The cam turns belt torque into squeeze on a kart's driven pulley. Heights are from its hub's foot, positive away from the pulley.

- Post: 27.95 mm, with a 4.76 mm key standing 2.06 mm proud, 9.5 mm long between its round ends. A 28 mm DIN 471 ring bears on the cam at 15.2 mm.
- A sliding hub, 41 mm across, meets the foot when the pulley is open.
- Three pairs of nylon blocks, 30 to 39 mm from the axis, shaped to a 160 mm lead, one of each pair for each hand. At rest their crests are at −2.5 mm; they rise 9.5 mm while turning 21°.
- Spring: 3 mm wire, 48 mm mean diameter, axial end tangs 24.4 mm out. Its coil's end bears at 8.7 mm, and the tang's bend ends at 11.7 mm. It needs three settings, 45° apart.

Torque is 21 N·m and thrust up to 1,280 N. 50,000 a year; dies open in one straight pull.

Helical ramps would be slow to machine, but they cast well if nothing overhangs. Three V-shaped lobes hang from the rim with a ramp on each side, all open along the axis, so a plain two-part die makes them in A380.

The ramps have the blocks' 160 mm lead, about 36° at mid-face. Each lobe is 19 mm deep and runs 43° to either side of its tip. At rest a crest stands 11° from the tip, and fully open 32°, so the ramp is long enough.

The bore is turned to 28 mm and the keyway broached. Half the output torque puts about 70 MPa on the key's side, which A380 carries. A 40 mm recess sinks the ring into the top.

Three 3.2 mm holes take the spring's tang, each with a 3 mm pad that supports the coil's end. A PTFE film on the lobes keeps sliding friction low.

CAD program (CadQuery, mm):

```python
"""Cam. Its hub's foot stands at z = cam_z, 67.84 mm, and z points away from the pulley."""

from math import atan2, cos, degrees, hypot, radians, sin, tan
import cadquery as cq

hub_keyway, key_depth = 4.82, 2.3
sheet = 2
steep, flat = tan(radians(18)), tan(radians(2.5))  # sheave faces
belt_w = 19
belt_z = 33
wrap_r = 76.5
low_r = 75  # its back, drawn taut into the shut driven groove
driven_flat = 42
driven_travel = 9.5
fixed_z = belt_z + (wrap_r - driven_flat) * flat
moving_z = fixed_z + belt_w - (low_r - driven_flat) * (steep + flat)
follower_z = moving_z + sheet
follower_r = 40
hub_d = 41
hub_top = 15
seat_h = 12
button_h = 10
cam_r, cam_top, cam_flat, cam_edge, cam_web = 40.5, 85.5, 29, 82, 79.5
cam_bore, recess_d, recess_z, lobe_in = 28, 40, 83, 31
lead = 160
cam_z = follower_z + hub_top + driven_travel
cam_hub = [(hub_d / 2 - 0.4, cam_z), (hub_d / 2, cam_web - 1), (hub_d / 2 + 1, cam_web)]
first_contact, tip_r = 11, 38.5  # how far up its ramp the button stands at rest, and the lobe's tip
tip_z = follower_z + seat_h + button_h - lead * first_contact / 360
wire = 3
coil_r = 24
tang_r = 4.5
pad_h = tang_r - wire / 2  # the coil's ends sit on pads, beside the holes for their tangs
tang_hole, tang_circle, tang_angle = 3.2, hypot(coil_r, tang_r), degrees(atan2(tang_r, coil_r))
preload_holes = (-45, 0, 45)


def polar(r, angle):
    return r * cos(radians(angle)), r * sin(radians(angle))


def turned(*points):
    """A solid of revolution about z through (r, z) points."""
    return cq.Workplane("XZ").polyline(points).close().revolve(360, (0, 0, 0), (0, 1, 0))


def spring_pad():  # just inside the end of the coil, which lies on the +x side
    return turned((0, 0), (2.7, 0), (2.2, -pad_h), (0, -pad_h)).translate((coil_r, -2.2, cam_web))


def cam_lobes():
    """The skirt under the cam's rim: three lobes with a helical ramp on each side, and a pad for each place of the spring."""
    lobes = turned((lobe_in + 0.6, tip_z), (tip_r, tip_z), (follower_r, cam_web), (lobe_in - 1, cam_web), (lobe_in, cam_web - 1))
    helix = cq.Wire.makeHelix(lead, lead / 6 + 1, 36, center=cq.Vector(0, 0, tip_z))
    ramp = (
        cq.Workplane("XZ")
        .moveTo(28, tip_z - 30)
        .rect(17, 30, centered=False)
        .sweep(cq.Workplane(obj=helix), isFrenet=True)
    )
    for flank in (ramp, ramp.mirror("XZ")):
        for angle in (0, 120, 240):
            lobes = lobes.cut(flank.rotate((0, 0, 0), (0, 0, 1), angle))
    for angle in preload_holes:
        lobes = lobes.union(spring_pad().rotate((0, 0, 0), (0, 0, 1), angle - tang_angle))
    return lobes


r = cam_bore / 2
cam = turned((r, cam_z + 0.6), (r + 0.6, cam_z), *cam_hub, (cam_r, cam_web), (cam_r, cam_edge - 0.4), (cam_r - 0.5, cam_edge),
             (cam_flat, cam_top), (recess_d / 2 + 0.4, cam_top), (recess_d / 2, cam_top - 0.4), (recess_d / 2, recess_z), (r, recess_z))
cam = cam.union(cam_lobes())

keyway = cq.Workplane("XY").box(r + key_depth, hub_keyway, cam_top, centered=(False, True, False))
tang_holes = (
    cq.Workplane("XY")
    .pushPoints([polar(tang_circle, angle) for angle in preload_holes])
    .circle(tang_hole / 2)
    .extrude(cam_top)
)

result = cam.cut(keyway).cut(tang_holes)
```
